Bottom plate of a driverless tugger's welded chassis, 200 a year. x runs from the centreline, y rearward from the front, heights from the floor; the underside lies at 35 mm.
- Castors sweep 77 mm round (±165, 92) and (±125, 520).
- Wheels, 200 in diameter, fill x 210 to 270 at y 298, axle at height 100. They move ±10 mm and come out sideways.
- Their carriers, 140 in diameter, fill x 160 to 200.
- Four 15.9 mm guide rods stand at x ±180, y 206 and 390. Each pair brings 600 N along y; a pitch error of 0.2 mm mustn't bind it.
- Corner guards: inner faces through (313, 5), (346, 38) and (346, 110), then inward at 45 degrees. M6 screws at x 275 in front and y 58 and 90 on the flank, height 41.
- Skirts: x ±310 to y 385, then 30 degrees inward to y 612.

The plate has to give over a third of its area to openings and still place four rods. Laser-cut S235, 12 mm thick, does both. Its edge takes M6 threads with 3 mm of steel on each side, so the guards screw straight into it and lean on it in a knock.

The castor openings are 160 mm in diameter, 3 mm clear of the sweep, and leave 12 mm of plate at the front and tail edges. Each wheel opening is 190 mm long and open to the flank, so the wheel can leave sideways. At full droop the wheel is 181 mm long at the plate's top. The carriers dip into 80 x 124 mm openings, where they need 110.

The front rod seats are 16.0 mm and place the unit. The rear ones are 16.2, so they take up pitch error. All four are reamed after welding, which would pull them out of place.

The model, in CadQuery:

```python
"""Base plate. z runs up from its underside, which lies 35 mm above the floor."""

import math
import cadquery as cq


def cos(degrees):
    return math.cos(math.radians(degrees))


def tan(degrees):
    return math.tan(math.radians(degrees))


def both(spots):
    """The spots, then their mirror images across x = 0."""
    return [*spots, *[(-x, *rest) for x, *rest in spots]]


PITCH = {3: 0.5, 4: 0.7, 5: 0.8, 6: 1, 8: 1.25, 10: 1.5, 12: 1.75}
BASE_T = 12
SIDE_X = 310
TAPER_Y = 385
TAIL_Y = 612
TAPER = 30
TAIL_X = SIDE_X - (TAIL_Y - TAPER_Y) * tan(TAPER)
AXLE_Y = 298
GUARD_X, GUARD_IN, GUARD_FRONT, GUARD_BACK, GUARD_CUT = 350, 246, 1, 112, 36
GUARD_T = 4
GUARD_SCREW_X = 275
GUARD_SCREW_YS = (58, 90)
CASTOR_SWING = 80
FRONT_CASTOR = (165, 92)
REAR_CASTOR = (125, 520)
TRACK = 480
WHEEL_D = 200
WHEEL_W = 60
CARRIER_X = 160
CARRIER_T = 40
CARRIER_D = 140
SPINDLE_X, HUB_X = CARRIER_X + CARRIER_T, (TRACK - WHEEL_W) / 2
ROD_X = CARRIER_X + CARRIER_T / 2
ROD_PITCH = 184
ROD_D = 16
ROD_SEATS = (ROD_D, ROD_D + 0.2)  # the rear rod's foot floats: the seats and the carrier's bushes take up 0.23 of pitch error, and the reaming jig and the carrier make 0.2 at worst
RODS = [(ROD_X, AXLE_Y + side * ROD_PITCH / 2) for side in (-1, 1)]


def tapped(body, spots, size, plane, depth):
    """Cuts blind threads, drilled three pitches deeper."""
    drill = round(size - PITCH[size] + 0.01, 1)
    return (
        body.copyWorkplane(cq.Workplane(plane))
        .pushPoints(spots)
        .cboreHole(drill, size, depth, depth + 3 * PITCH[size])
    )


def window(spots, wide, high, radius):
    """Rounded blocks that cut openings through the plate."""
    return cq.Workplane("XY").pushPoints(spots).rect(wide, high).extrude(BASE_T).edges("|Z").fillet(radius)


def facing(way, distance):
    """The plane that looks along +x, -x, +y or -y at that distance from the z axis; its y is the piece's z."""
    x, y = {"+x": (1, 0), "-x": (-1, 0), "+y": (0, 1), "-y": (0, -1)}[way]
    return cq.Plane((x * distance, y * distance, 0), (-y, x, 0), (x, y, 0))


def inside_guard(gap):
    """The guard's inner face from its front leg round to the flank; its two slanted legs lie that gap further off."""
    front, side, slant = GUARD_FRONT + GUARD_T, GUARD_X - GUARD_T, (GUARD_T + gap) / cos(45) - GUARD_T
    return [(GUARD_X - GUARD_CUT + GUARD_FRONT - slant, front), (side, GUARD_CUT + slant), (side, GUARD_BACK - slant)]


corners = inside_guard(1)
x, y = corners[-1]
half = [
    (GUARD_IN, 0),
    (GUARD_IN, GUARD_FRONT + GUARD_T),
    *corners,
    (SIDE_X, y + x - SIDE_X),
    (SIDE_X, TAPER_Y),
    (TAIL_X, TAIL_Y),
]
plate = (
    cq.Workplane("XY")
    .polyline([*half, *[(-x, y) for x, y in reversed(half)]])
    .close()
    .extrude(BASE_T)
    .edges("|Z")
    .filter(lambda e: abs(e.Center().x) > SIDE_X + 1)
    .fillet(6)
)

plate = (
    plate.copyWorkplane(cq.Workplane("XY", origin=(0, 0, BASE_T)))
    .pushPoints(both([FRONT_CASTOR, REAR_CASTOR]))
    .hole(2 * CASTOR_SWING)
)
plate = plate.cut(window(both([(SIDE_X, AXLE_Y)]), 2 * (SIDE_X - HUB_X + 5), WHEEL_D - 10, 8))  # a wheel, or its whole unit, comes out sideways
plate = plate.cut(window(both([(SPINDLE_X - 10, AXLE_Y)]), 2 * CARRIER_T, CARRIER_D - 16, 8))  # the carriers dip in here
for rod, seat in zip(RODS, ROD_SEATS):
    plate = (
        plate.copyWorkplane(cq.Workplane("XY", origin=(0, 0, BASE_T)))
        .pushPoints(both([rod]))
        .hole(seat)
    )
plate = tapped(plate, both([(GUARD_SCREW_X, BASE_T / 2)]), 6, facing("-y", -GUARD_FRONT - GUARD_T), 14)
for way, side in (("+x", 1), ("-x", -1)):
    plate = tapped(plate, [(side * y, BASE_T / 2) for y in GUARD_SCREW_YS], 6, facing(way, GUARD_X - GUARD_T), 14)

result = plate
```
